- Joins a robot arm's foot to a plinth. Datum: the arm's upright axis, at the plinth top.
- Arm's foot: four M8 screws at (±38, ±60), reaching 8 mm in; two 6 mm dowels at (0, ±72).
- A circuit board 83.6 mm across, on the axis, must be reachable from below.
- Cabinet lead: bush 32 mm outside, at (170, 0). Conduit fitting: M32 x 1.5, 7.5 mm long, at (178, 150). Earth lug with M6 screw at (170, -62).
- Surrounding box: inner faces at x = 219 and y = ±208; M4 screws through its +y wall at x = 60, 120, 180.
- Surrounding step, for x below 23: inner faces at x = -63 and y = ±185; M4 screws at y = ±130. All M4 lie 4 mm up.
- The plinth may be drilled anywhere for M10.
- Load: up to 270 N m tilting when the arm is braked, 220 N m about the axis.
- Indoors; 60 a year.

Everything meets on one flat piece, so I laser-cut it from S235 and drill and tap it in a jig. The side screws set the thickness: M4 at mid-height of 8 mm leaves over 2 mm of steel each side of the tapping drill. The M8 threads get one diameter of engagement, enough in steel.

The dowels take the twist: 220 / 0.144 = 1,530 N each, or 36 MPa on the 6 x 7 mm that sit in the plate.

The outline follows box and step, 0.2 to 1 mm inside their walls, so the plate also places them. It is 281 x 415 mm and weighs about 6.6 kg. An 86 mm opening on the axis lets the board through. Six 11 mm holes take the plinth bolts, spread over the plate. Paint keeps off rust; the earth screw's spot is masked.

The part in CadQuery (millimetres):

```python
"""Mounting plate."""

import cadquery as cq

PITCH = {2: 0.4, 2.5: 0.45, 3: 0.5, 4: 0.7, 5: 0.8, 6: 1.0, 8: 1.25, 10: 0.75, 12: 0.5, 15: 0.5, 20: 0.75, 32: 1.5}  # from 10 on they are fine
TAP_DRILL = {2: 1.6, 2.5: 2.05, 3: 2.5, 4: 3.3, 5: 4.2, 6: 5.0, 8: 6.8, 10: 9.2, 12: 11.5, 15: 14.5, 20: 19.25, 32: 30.5}

PLATE = 8  # the mounting plate
FOOT_BOLTS = (76, 120)
FOOT_DOWELS = 144
WALL = 3
FITTING_THREAD = 32
BOX_X = (20, 222)
BOX_LENGTH = 422
BOX_WALL = 3
BOX_R = 10
CONDUIT_FOOT = (178, 150)
BOX_SCREWS, STEP_SCREWS = (60, 120, 180), (-130, 130)
PLINTH_BOLTS = [(-40, -100), (-40, 100), (85, -60), (85, 60), (190, -165), (190, 100)]  # M10
HATCH, SUPPLY_HOLE, SUPPLY_AT = 86, 32, (170, 0)  # the openings for board 1 and for the cabinet's lead
PLATE_EARTH = (170, -62)
STEP_X = -66
STEP_LENGTH = 376


def tapped_holes(plane, size, places, depth):
    """Cutter for blind tapped holes that go down from the plane, with the tap drill's run-out below the thread."""
    return (
        cq.Workplane(plane)
        .pushPoints(places).circle(size / 2).extrude(-depth)
        .pushPoints(places).circle(TAP_DRILL[size] / 2).extrude(-(depth + 3 * PITCH[size]))
    )


FOOT_PLACES = [(x * FOOT_BOLTS[0] / 2, y * FOOT_BOLTS[1] / 2) for x in (-1, 1) for y in (-1, 1)]
FOOT_DOWEL_PLACES = [(0, FOOT_DOWELS / 2), (0, -FOOT_DOWELS / 2)]
PLATE_END = BOX_LENGTH / 2 - BOX_WALL - 0.3
PLATE_LEFT = STEP_X + WALL + 0.2
BOX_BACK = cq.Plane(origin=(0, PLATE_END, PLATE / 2), xDir=(1, 0, 0), normal=(0, 1, 0))
STEP_SIDE = cq.Plane(origin=(PLATE_LEFT, 0, PLATE / 2), xDir=(0, 1, 0), normal=(-1, 0, 0))

right, notch, short = BOX_X[1] - BOX_WALL - 1, BOX_X[0] + BOX_WALL + 1, STEP_LENGTH / 2 - WALL - 1

# the outline, with all but the two inner corners rounded
plate = (
    cq.Workplane("XY")
    .polyline([
        (PLATE_LEFT, -short), (notch, -short), (notch, -PLATE_END), (right, -PLATE_END),
        (right, PLATE_END), (notch, PLATE_END), (notch, short), (PLATE_LEFT, short),
    ])
    .close()
    .extrude(PLATE)
    .edges("|Z")
    .filter(lambda e: abs(e.Center().x - notch) > 1 or abs(e.Center().y) > short + 1)
    .fillet(BOX_R - 1)
)

# openings and holes through the plate
for diameter, places in [
    (11, PLINTH_BOLTS),
    (HATCH, [(0, 0)]),
    (SUPPLY_HOLE, [SUPPLY_AT]),
    (8, FOOT_PLACES),
    (6, FOOT_DOWEL_PLACES),
    (FITTING_THREAD, [CONDUIT_FOOT]),
    (6, [PLATE_EARTH]),
]:
    plate = plate.cut(cq.Workplane("XY").pushPoints(places).circle(diameter / 2).extrude(PLATE))

# M4 threads in the edges
plate = plate.cut(tapped_holes(BOX_BACK, 4, [(x, 0) for x in BOX_SCREWS], 8))
plate = plate.cut(tapped_holes(STEP_SIDE, 4, [(y, 0) for y in STEP_SCREWS], 8))

result = plate
```
